Here's the rod end of a hydraulic cylinder that balances a robot arm. The part closes the barrel, guides and seals a 40 mm rod over a 240 mm stroke, and clamps the manifold, a block that surrounds the barrel. Take the manifold's outer face, 128 across, as zero. The barrel ends 1 below it and has an M80×2 thread 22 long, then a 75 bore. Oil ports begin 41 below zero and must stay open. Pressure reaches 220 bar, which pushes outward with 70 kN, and the manifold must stay clamped. Bought seals: rod seal and wiper, both 40 × 50 × 7, a guide strip 15 wide and 1.5 thick, and a 3 mm O-ring with a back-up ring. A rubber bellows clamps on a round seat of 114, 12 long. It's washed down outside. We build 400 a year.

Seals, guide and thread must share one axis, so thread, spigot, rod bore and inner grooves are turned in one chucking from C45.

The spigot goes 38 mm in and stops 3 short of the ports. From the oil outward come guide strip, rod seal and wiper, so the guide runs in oil and the wiper meets the dirt first. The bore is 40.6: the strip carries the rod, and metal never touches it. The O-ring's groove has room for the back-up ring on its dry side, because 220 bar would push rubber into the gap.

A shoulder bears on the manifold. Tightened to 1400 Nm the gland clamps with about 100 kN, so 30 is left when the oil takes its 70. Over 12.5 mm of thread that's 100 000 / (π × 78 × 12.5) = 33 MPa. That torque needs a real spanner, hence a hexagon of 115 across flats, 12 mm high, below the bellows seat. Zinc protects the outside.

CAD program (CadQuery, mm):

```python
"""Gland. Tightened by its hexagon to 1400 Nm, it clamps the manifold with 100 kN; the oil takes off 70 kN at most.
z points outward along the rod; the manifold's outer face, the brief's zero, lies at z = 515."""

import math

import cadquery as cq

LEAD_IN = 1
PILOT_PLAY = 0.1
BARREL_BORE = 75
BARREL_THREAD = 80
MANIFOLD_FROM = 445
MANIFOLD_LONG = 70
GLAND_D = 130
GLAND_FLATS = 115
GLAND_LONG = 24
ROD_D = 40

GROOVE = (4, 2.4)
BACK_UP = 1.4  # a PTFE ring of this width lies on the dry side of each O-ring that holds the counterbalance's oil


def groove_ends(z, backed=0):
    """The flanks of the groove for an O-ring at z; backed: the side, +1 or -1, that has room for a back-up ring."""
    return [z + side * (GROOVE[0] / 2 + BACK_UP * (side == backed)) for side in (-1, 1)]


def groove_at(r, z, backed=0):
    """An O-ring groove in a profile that runs toward +z."""
    (near, far), root = groove_ends(z, backed), r - GROOVE[1]
    return [(r, near), (root, near), (root, far), (r, far)]


END_THREAD, END_SPIGOT, RELIEF = 22, 38, 4  # lengths of the barrel's thread, the spigot and the relief behind the gland's thread
END_SEAL = END_SPIGOT - 6


def plug_profile(face, way, backed=0):
    """Thread, relief and sealed spigot, from the gland's shoulder into the barrel."""
    thread, spigot = BARREL_THREAD / 2, (BARREL_BORE - PILOT_PLAY) / 2
    steps = [(thread - 1.5, 0), (thread - 1.5, RELIEF), (thread, RELIEF), (thread, END_THREAD - 5.5), (thread - 1.5, END_THREAD - 4), (spigot, END_THREAD - 4),
             *groove_at(spigot, END_SEAL, backed), (spigot, END_SPIGOT - 1), (spigot - 1, END_SPIGOT)]
    return [(r, face + way * z) for r, z in steps]


GLAND_FACE = MANIFOLD_FROM + MANIFOLD_LONG
ROD_SEAL = (ROD_D, 50, 7)
WIPER = (ROD_D, 50, 7)
ROD_SEAL_AT = GLAND_FACE - 4
ROD_GUIDE_AT = GLAND_FACE - 30
GUIDE_T = 1.5
GUIDE_GAP = 0.3
ROD_GUIDE = 15
CUFF_D, CUFF_LONG = 114, 12
GLAND_GROOVES = [(ROD_D + 2 * GUIDE_T, ROD_GUIDE_AT, ROD_GUIDE_AT + ROD_GUIDE + 0.2), (ROD_SEAL[1], ROD_SEAL_AT, ROD_SEAL_AT + ROD_SEAL[2] + 1)]  # diameter, from and to

plug, top, bore = plug_profile(GLAND_FACE, -1, -1), GLAND_FACE + GLAND_LONG, ROD_D / 2 + GUIDE_GAP
profile = [(bore + LEAD_IN, plug[-1][1]), *plug[::-1], (GLAND_D / 2, GLAND_FACE), (GLAND_D / 2, top - CUFF_LONG), (CUFF_D / 2, top - CUFF_LONG), (CUFF_D / 2, top - 1),
           (CUFF_D / 2 - 1, top), (WIPER[1] / 2 + 0.5, top), (WIPER[1] / 2, top - 0.5), (WIPER[1] / 2, top - WIPER[2]), (bore, top - WIPER[2]), (bore, plug[-1][1] + LEAD_IN)]
corner = GLAND_FLATS / 2 / math.cos(math.radians(30))
corners = [(corner * math.cos(math.radians(a)), corner * math.sin(math.radians(a))) for a in range(30, 390, 60)]
hexagon = cq.Workplane("XY").polyline(corners).close().extrude(top)

gland = cq.Workplane("XZ").polyline(profile).close().revolve(360, (0, 0), (0, 1)).intersect(hexagon)
for diameter, z0, z1 in GLAND_GROOVES:
    gland = gland.cut(cq.Workplane("XY", origin=(0, 0, z0)).circle(diameter / 2).extrude(z1 - z0))

result = gland
```
